Hold a flat fibre-optic sensor head beside a part station. The head measures 30 × 13 × 4 mm and lies on this part's upper face, which is the height datum. It fastens with two M2 screws, 34 and 41 mm out from the mounting flat and 3 mm to one side of the middle; its body spans 16 to 46 mm out. The flat is on a 20 mm post, reaches from 49 mm below the datum to 2 mm above it, and takes two M4 screws at 18 and 31 mm below. A flange on the post overhangs the flat from 5 mm above the datum. The load is a few grams of sensor and fibre, plus the odd knock of 10 N. Fifty a year, used indoors.

An L of sheet does this with one bend. I laser-cut it from 2 mm S355, bend it with a 2 mm inside radius, tap it and zinc plate it.

Thickness is set by the M2 threads: 2 mm holds five turns, so the head needs no loose nuts. A 10 N knock at the end of the 47 mm leg gives 0.47 N m, about 45 MPa beside the upper screw's hole, so it springs back.

The 20 mm width covers the sensor, which sits 3 mm off the middle and ends 9.5 mm to that side. The upright leg is 41 mm high and stays on the flat. Its two 4.5 mm holes keep the bracket from swinging, and the upper one is far enough below the bend for a washer to lie flat.

The part in build123d (millimetres):

```python
"""Head bracket."""

from build123d import *

CLEAR = {2: 2.4, 2.5: 2.9, 3: 3.4, 4: 4.5, 5: 5.5, 6: 6.6, 8: 9, 10: 11}
BRACKET_SCREWS = (98, 111)
BRACKET_T, BRACKET_R, BRACKET_W = 2, 2, 20
FLAT_BRACKET = (88, 129, 47)
FLAT_HEAD_Y = 3
FLAT_HEAD_SCREWS = (34, 41)
DOWN = (Align.CENTER, Align.CENTER, Align.MAX)


def hole(d, depth):
    Cylinder(d / 2, depth, align=DOWN, mode=Mode.SUBTRACT)


def radial(radius, angle, z=0):
    """A place at that radius whose z looks outward."""
    return Rot(0, 0, angle) * Pos(radius, 0, z) * Rot(0, 90, 0)


def angle_bracket(low, top, reach, holes):
    """Its back lies on x = 0 and its top on z = 0. Low and top count from the surface the post stands on; holes are (x, y, d) in the upper leg."""
    with BuildPart() as bracket:
        with BuildSketch(Plane.XZ) as side:
            Polygon((0, low), (BRACKET_T, low), (BRACKET_T, top - BRACKET_T), (reach, top - BRACKET_T), (reach, top),
                    (0, top), align=None)
            fillet(side.vertices().sort_by_distance((0, top))[0], BRACKET_R + BRACKET_T)
            fillet(side.vertices().sort_by_distance((BRACKET_T, top - BRACKET_T))[0], BRACKET_R)
        extrude(amount=BRACKET_W / 2, both=True)
        with Locations(*[radial(BRACKET_T, 0, z) for z in BRACKET_SCREWS]):
            hole(CLEAR[4], BRACKET_T)
        for x, y, d in holes:
            with Locations((x, y, top)):
                hole(d, BRACKET_T)
    return bracket.part.translate((0, 0, -top))


FLAT_BRACKET_HOLES = [(x, FLAT_HEAD_Y, 2) for x in FLAT_HEAD_SCREWS]

with BuildPart() as bracket:
    add(angle_bracket(*FLAT_BRACKET, FLAT_BRACKET_HOLES))

result = bracket.part
```
